A house's load center has a steel box folded as a channel from 1.5 mm sheet and open at top and bottom. This part closes one end; the same part must fit both.

- Datum: the outer face of the channel's back, and its centre line.
- The channel is 359 mm wide inside. Its back's inner face is at 1.5 mm and the box front at 98 mm.
- The channel's own front flanges stop 17 mm short of one end of the box and 28 mm short of the other, so this part carries the front edge there, where a cover rests.
- It is spot welded to the back and both sides, then painted with the box.
- Conduit entries to UL 50, opened by hand on site: one for 2 or 1 1/4 inch, on the centre line with room for its bushing; one up to 1 1/4; one up to 1; four up to 3/4; eight for 1/2.
- Closed entries stay closed in handling.
- 200,000 a year.

The wall is a shallow tray stamped from 1.5 mm DC01, the same steel as the channel, so the spot welds join equal sheets. Four flanges turn inward. Three meet the back and sides. The fourth lies flush with the box front at 98 mm and continues the cover's seat.

Each flange is 13.5 mm high. After the bend, 10.5 mm of flat is left for a weld. The flanges stop short of the corners, so no two bends run into each other.

The die lances all 15 knockouts in the flat. Each ring is cut right through, tilted 1.2° and left on one tie, so it stays put until it is prised out. Small entries share a ring centre with larger ones. The eight 1/2 inch holes stand in a row 77 mm from the back, in front of the larger ones.

The 2 inch entry is centred at 45 mm. A notch in the back flange, 55 mm wide and 4 mm deep, gives its bushing more room.

The model, in CadQuery:

```python
"""End wall. Lies on its outer face; y is the depth of the box."""

from math import cos, radians, sqrt
import cadquery as cq

SIDES = -1, 1
WIDTH, DEPTH, SHEET = 362, 98, 1.5
END_FLANGE = 13.5
HUB_NOTCH = (55, 4)
KO_HALF, KO_3_4, KO_1 = (22.2,), (28.2, 22.2), (34.9, 28.2, 22.2)
KO_1_1_4 = (43.7, 34.9, 22.2)
KO_HUB = (62.7, 43.7)
KO_TILT, KO_TIE, KO_CUT = 1.2, 20, 0.07  # degrees of tilt, degrees of the tie, half the cut's width
KO_BEND = radians(KO_TILT) * 1.4 * SHEET
END_KOS = [(-147.5, 34, KO_1_1_4), (-96.5, 24, KO_3_4), (-59, 24, KO_3_4), (0, 45, KO_HUB), (66, 27.5, KO_1), (120, 24, KO_3_4), (157.5, 24, KO_3_4)]
END_KOS += [(s * x, z, KO_HALF) for s in SIDES for x, z in ((50, 77), (82, 77), (114, 77), (158, 77))]


def channel(width, length):
    """A sheet along y with a flange bent up on either side."""
    outside = (
        cq.Workplane("XY")
        .box(width, length, END_FLANGE, centered=(True, True, False))
        .edges("|Y and <Z")
        .fillet(2 * SHEET)
    )
    inside = (
        cq.Workplane("XY")
        .box(width - 2 * SHEET, length, END_FLANGE, centered=(True, True, False))
        .edges("|Y and <Z")
        .fillet(SHEET)
        .translate((0, 0, SHEET))
    )
    return outside.cut(inside)


def hinges(rings):
    """Diameter, side of the tie and tilt of each ring; the centre hangs from the far side, so that a blow on it spares the rings."""
    return [(d, 0, KO_TILT * (-1) ** n) for n, d in enumerate(rings[:-1])] + [(rings[-1], 180, KO_TILT)]


def flat(d, edge):
    """Half the width, and the y, of the flat at a ring's tie."""
    y = -d / 2 * cos(radians(KO_TIE / 2)) - edge * KO_BEND / 2
    return sqrt((d / 2 + edge * KO_CUT) ** 2 - y**2), y


def lanced(d, edge):
    """The inner (-1) or outer (+1) edge of a ring's cut, closed by its tie."""
    x, y = flat(d, edge)
    return (
        cq.Workplane("XY")
        .moveTo(-x, y)
        .lineTo(x, y)
        .threePointArc((0, d / 2 + edge * KO_CUT), (-x, y))
        .close()
        .extrude(SHEET)
    )


def knockout(rings):
    """The opening in the sheet and the slug that hangs in it, built from the centre outward."""
    opening = slug = None
    for d, side, tilt in reversed(hinges(rings)):
        ring = lanced(d, -1)
        if slug is not None:
            ring = ring.cut(opening).union(slug)
        x, y = flat(d, -1)
        y -= KO_BEND
        z = 2 * SHEET if tilt > 0 else -SHEET
        tie = (
            cq.Workplane("XZ", origin=(0, y, 0))
            .moveTo(0, SHEET / 2)
            .rect(2 * x, SHEET)
            .revolve(KO_TILT, (0, z), (1 if tilt > 0 else -1, z))
        )
        slug = (
            ring.translate((0, -KO_BEND, 0))
            .rotate((0, y, z), (1, y, z), tilt)
            .union(tie)
            .rotate((0, 0, 0), (0, 0, 1), side)
        )
        opening = lanced(d, 1).rotate((0, 0, 0), (0, 0, 1), side)
    return opening, slug


width, depth, corner = WIDTH - 2 * SHEET, DEPTH - SHEET, 2.5 * SHEET
wall = (
    channel(width, depth - 2 * corner)
    .union(channel(depth, width - 2 * corner).rotate((0, 0, 0), (0, 0, 1), 90))
    .translate((0, (SHEET + DEPTH) / 2, 0))
)

# room for a conduit's bushing
notch = (
    cq.Workplane("XY")
    .box(HUB_NOTCH[0], 3 * SHEET, END_FLANGE, centered=(True, False, False))
    .edges("|Y")
    .fillet(3)
    .translate((0, 0, END_FLANGE - HUB_NOTCH[1]))
)
wall = wall.cut(notch)

knockouts = {rings: knockout(rings) for rings in (KO_HALF, KO_3_4, KO_1, KO_1_1_4, KO_HUB)}
for x, y, rings in END_KOS:
    opening, slug = knockouts[rings]
    wall = wall.cut(opening.translate((x, y, 0))).union(slug.translate((x, y, 0)))

result = wall
```
